A motor-driven spindle turns this piece, which carries a phone of up to 500 g on its side. Datum: the underside, on the spindle's axis. It rides on an 11 mm bearing flange. The spindle, 6 mm with flats 5 mm apart, stands 6.5 mm up into it and takes an M2.5 screw from above. The phone stands on a soft pad, 40 × 17 mm, 8.1 mm up, held by two barbed studs 16 mm either side and 10.5 mm in front; the phone's back may come to 3 mm behind the axis. Two sprung arms press it down with 5.4 N each. They turn on one axis, 84.1 mm up and square to the screen, in 25 mm drums from 14.1 to 31.5 mm behind. Their bores, 8.2 mm at the front and narrowing backward by 0.6° a side, have a gap of 116°, 6.3 mm in radius at least, which must limit them to 80° of travel. With the arms on the phone, each gap runs from 40° off straight up on its arm's own side to 76° on the other. A washer, 13 mm wide and 1.2 mm thick, keeps the arms on; its front face lies 27.4 mm behind, and a 2 × 10 mm tapping screw holds it. A mirror has to face backwards. Drops of 1 m; 100,000 a year.

Foot, column and arm post are one moulding, so no joint lies between spindle and arms. The working loads are small: 10.8 N from the arms, acting at the phone some 15 mm in front of the post's root, bends it at about 4 MPa. The drop decides the material, so it is PC-ABS.

The foot is 43 mm wide and 29 mm deep. A seat with two flats takes the spindle's torque, and 1.6 mm is left above it for the screw to clamp. Pockets keep the foot's walls thin.

The column is 25 mm wide, the same as the drums, and 11 mm deep with its face 3 mm behind the axis. It is open at the back, with 2 mm walls and three cross ribs, and a recess there takes a cover for the mirror.

The 8 mm post carries a key of 36°. In the arms' 116° gaps it leaves exactly 80° of travel. The mould draws square to the face, which forms column and post, and two short slides form the foot's top and underside.

The model, in CadQuery:

```python
"""Clamp column. Foot, column and hub post in one; the column is open behind, the foot under the pad.

z = 0 is the axis on which the head tilts, 17.9 mm below the underside; the front is toward -y.
"""

from math import cos, radians, sin, tan
import cadquery as cq

DRAFT = 0.6  # degrees, on moulded walls
PILOT = 1.6  # hole for a 2 mm tapping screw
LONG_SCREW_L = 10
HUB_Z = 102  # arm hub above the tilt axis
BOX_RIM = 15.4
LID_T = 1.4
SPINDLE_D = 6
SPINDLE_AF = 5
SPINDLE_TOP = 24.4
THRUST_T = 1.1
FOOT_SCREW_D = 2.5
FOOT_W, FOOT_FRONT, FOOT_TOP, FOOT_R, FOOT_ROUND = 43, -15.2, 26, 4, 2.2
FOOT_WEB = FOOT_TOP - SPINDLE_TOP
FOOT_Z = BOX_RIM + LID_T + THRUST_T
COLUMN_W, COLUMN_FRONT, COLUMN_BACK, COLUMN_SPLIT, COLUMN_WALL = 25, 3, 14, 10, 2
COLUMN_RIBS, COLUMN_RIB_T, COLUMN_PAD_T, COLUMN_FILLET, FOOT_FILLET = (42, 62, 80), 1.4, 1.4, 1, 0.8
COVER_W, COVER_T, COVER_PROUD, COVER_FROM = 22.4, 1.4, 0.4, 20
PAD_FRONT = -14
PAD_BACK = 2.8
PAD_STUDS = [(-16, -10.5), (16, -10.5)]
PAD_STUD_D = 2.6
PAD_STUD_L = 2.5
PAD_BARB_D = 3.7
POST_D, POST_END, KEY_R, KEY_ARC = 8, 27.4, 6, 36
HUB_CAP_D, HUB_CAP_T, DISH = 15.4, 1.1, 0.5
DRUM_D = 25
DRUM_SLEEVE_D = 12.4
HUB_WASHER_T = 1.2


def level(z):
    """A sketch plane in x and y."""
    return cq.Workplane("XY", origin=(0, 0, z))


def front(y):
    """A sketch plane in x and z; it faces -y."""
    return cq.Workplane("XZ", origin=(0, y, 0))


def hub_disc(y, d):
    """A circle on the hub's axis."""
    return front(y).moveTo(0, HUB_Z).circle(d / 2)


def pocket(z, u0, u1, v0, v1, amount):
    """The room of a drafted pocket, with the edges of its floor rounded."""
    mouth = cq.Sketch().rect(abs(u1 - u0), abs(v1 - v0)).vertices().fillet(1)
    room = (
        cq.Workplane("XY", origin=((u0 + u1) / 2, (v0 + v1) / 2, z))
        .placeSketch(mouth)
        .extrude(amount, taper=DRAFT)
    )
    return room.faces(">Z" if amount > 0 else "<Z").edges().fillet(FOOT_FILLET)


def column_outline(y, inset=0, bottom=FOOT_Z):
    half = COLUMN_W / 2 - inset
    return (
        front(y)
        .moveTo(-half, HUB_Z)
        .lineTo(-half, bottom)
        .lineTo(half, bottom)
        .lineTo(half, HUB_Z)
        .threePointArc((0, HUB_Z + half), (-half, HUB_Z))
        .close()
    )


def cover_room(play):
    """The recess for the cover, below the drum."""
    bottom, depth = COVER_FROM - play, COVER_T - COVER_PROUD
    return (
        front(COLUMN_BACK)
        .moveTo(0, (bottom + HUB_Z) / 2)
        .rect(COVER_W + 2 * play, HUB_Z - bottom)
        .extrude(depth)
        .edges("|Y").edges("<Z").fillet(1)
        .cut(hub_disc(COLUMN_BACK, DRUM_D + 2 * (0.4 - play)).extrude(depth))
        .edges("|Y").edges(">Z").fillet(0.5)
    )


def foot_body():
    half = FOOT_W / 2
    near = half - (COLUMN_BACK - FOOT_FRONT) * tan(radians(DRAFT))
    return (
        level(FOOT_Z)
        .polyline([(-near, FOOT_FRONT), (near, FOOT_FRONT), (half, COLUMN_BACK), (-half, COLUMN_BACK)])
        .close()
        .extrude(FOOT_TOP - FOOT_Z)
        .edges("|Z").fillet(FOOT_R)
        .faces("<Z").edges().fillet(FOOT_ROUND)
        .faces(">Z").edges().fillet(0.5)
    )


def column_room():
    """Four pockets between ribs, all their corners round; the last has a pad behind the hub cap's recess, and the post's boss"""
    inner = COLUMN_FRONT + COLUMN_WALL
    pad, ramp = inner + COLUMN_PAD_T, HUB_Z - COLUMN_W / 2 + 2
    room = column_outline(COLUMN_BACK, COLUMN_WALL + 0.2, COVER_FROM + 1).extrude(COLUMN_BACK - inner, taper=DRAFT)
    for z in COLUMN_RIBS:
        rib = front(inner).moveTo(0, z).rect(2 * COLUMN_W, COLUMN_RIB_T).extrude(inner - COLUMN_BACK, taper=DRAFT)
        room = room.cut(rib)
    room = room.cut(
        cq.Workplane("YZ")
        .polyline([(inner, ramp - 3 * COLUMN_PAD_T), (pad, ramp), (pad, HUB_Z + COLUMN_W), (inner, HUB_Z + COLUMN_W)])
        .close()
        .extrude(COLUMN_W, both=True)
    )
    room = room.cut(hub_disc(inner, DRUM_SLEEVE_D).extrude(inner - COLUMN_BACK, taper=DRAFT))

    def is_corner(e):
        box = e.BoundingBox()
        return box.ymax < pad + 0.1 or (box.ylen > COLUMN_WALL and e.Center().z < ramp - 5)

    return room.edges().filter(is_corner).fillet(COLUMN_FILLET)


stem = FOOT_TOP - 2
part = (
    column_outline(COLUMN_SPLIT, 0, stem)
    .extrude(COLUMN_SPLIT - COLUMN_FRONT, taper=DRAFT)
    .faces("<Y").edges("not <Z").fillet(0.8)
    .union(column_outline(COLUMN_SPLIT, 0, stem).extrude(COLUMN_SPLIT - COLUMN_BACK, taper=DRAFT))
    .union(foot_body())
    .cut(column_room())
    .cut(cover_room(0.1))
)

# the post and its key, which ends the travel of both arms
key_in, key_s, key_c = POST_D / 2 - 1, sin(radians(KEY_ARC / 2)), cos(radians(KEY_ARC / 2))
key = (
    cq.Workplane("XZ", origin=(0, COLUMN_BACK, HUB_Z))
    .moveTo(-key_in * key_s, key_in * key_c)
    .threePointArc((0, key_in), (key_in * key_s, key_in * key_c))
    .lineTo(KEY_R * key_s, KEY_R * key_c)
    .threePointArc((0, KEY_R), (-KEY_R * key_s, KEY_R * key_c))
    .close()
    .extrude(COLUMN_BACK - POST_END + 0.2, taper=DRAFT)
)
part = (
    part.union(hub_disc(COLUMN_BACK, POST_D).extrude(COLUMN_BACK - POST_END, taper=DRAFT))
    .union(key)
    .cut(hub_disc(POST_END, PILOT).extrude(LONG_SCREW_L - HUB_WASHER_T + 0.7, taper=DRAFT))
    .cut(hub_disc(COLUMN_FRONT, HUB_CAP_D + 0.2).extrude(-DISH - HUB_CAP_T))
    .cut(hub_disc(COLUMN_FRONT, DRUM_SLEEVE_D - 4).extrude(COLUMN_FRONT - COLUMN_BACK + 2, taper=DRAFT))
    .cut(hub_disc(COLUMN_BACK - 2, POST_D - 3.4).extrude(-4, taper=DRAFT))
)

# the foot: seat for the spindle, pockets and the pad's holes
seat = (
    level(FOOT_Z)
    .circle(SPINDLE_D / 2 + 0.02)
    .extrude(SPINDLE_TOP - FOOT_Z)
    .intersect(level(FOOT_Z).rect(SPINDLE_AF + 0.04, SPINDLE_D + 1).extrude(SPINDLE_TOP - FOOT_Z))
)
part = part.cut(seat).cut(level(SPINDLE_TOP).circle((FOOT_SCREW_D + 0.3) / 2).extrude(FOOT_WEB))
depth = FOOT_TOP - FOOT_Z - 2
part = part.cut(pocket(FOOT_TOP, -4.2, 4.2, PAD_FRONT + 1.5, -5, -depth))
for s in (-1, 1):
    part = (
        part.cut(pocket(FOOT_TOP, s * 5.6, s * 12.8, PAD_FRONT + 1.5, PAD_BACK - 1.2, -depth))
        .cut(pocket(FOOT_TOP, s * 14.2, s * 18.6, -7.4, PAD_BACK - 1.2, -depth))
        .cut(pocket(FOOT_Z, s * 12.6, s * 18.6, COLUMN_FRONT + 0.6, COLUMN_BACK - 2.8, depth))
    )
part = part.cut(
    level(FOOT_Z)
    .pushPoints(PAD_STUDS)
    .circle((PAD_BARB_D + 0.5) / 2)
    .extrude(FOOT_TOP - PAD_STUD_L - FOOT_Z, taper=DRAFT)
).cut(level(FOOT_TOP).pushPoints(PAD_STUDS).circle(PAD_STUD_D / 2).extrude(-PAD_STUD_L))

result = part
```
